Background: a timing belt 15 mm wide runs on a small steel pulley and would wander off without a guide at each side.

What the guide has to do:
- Sit flat on the ends of the teeth, which are 37.44 mm across the tips and 16 mm long.
- Fit over a shoulder 33 mm across and 1 mm high beyond the teeth. A lip of the pulley is then staked outward to 33.8 mm and must hold it.
- Keep in a belt whose back stands about 1 mm above the tooth tips, and lead it back without cutting its edge. Side force is light.
- Run at up to 4500 rpm in dry indoor air.
- Fit either end of the pulley.

Two go on each pulley, so 40,000 are needed a year.

A thin ring with a light load, 40,000 times a year, is a stamping. I use 1 mm DC01, which flares without cracking and matches the shoulder's height. A compound die cuts the washer, a press flares its rim, and nickel plating keeps off rust.

The bore is 33.1 mm, so it drops over the shoulder. The staked lip then covers its edge by 0.35 mm all round.

The face stays flat out to 37.6 mm, just past the tooth tips, so the ring seats on the full height of the teeth. From there it flares away from the belt at 10°, about 0.4 mm by the rim. A belt that drifts meets a slope and not a sharp edge. The rim is 42 mm across. It stands 2.3 mm above the tooth tips, more than 1 mm higher than the belt's back. Turned over, the same ring fits the other end.

The model, in CadQuery:

```python
"""Pulley flange. z = 0 lies on the ends of the teeth."""

from math import radians, tan
import cadquery as cq

SHOULDER_D = 33
RIM_D, RIM_T, RIM_FLAT_D, RIM_FLARE = 42, 1, 37.6, 10


def lean(height, angle):
    return height * tan(radians(angle))


RIM_BORE = SHOULDER_D + 0.1
RIM_FACE = [(RIM_BORE / 2, 0), (RIM_FLAT_D / 2, 0), (RIM_D / 2, lean((RIM_D - RIM_FLAT_D) / 2, RIM_FLARE))]  # the side toward the belt

flange = (
    cq.Workplane("XZ")
    .polyline([*RIM_FACE, *[(r, z + RIM_T) for r, z in RIM_FACE[::-1]]])
    .close()
    .revolve(360, (0, 0), (0, 1))
)

result = flange
```
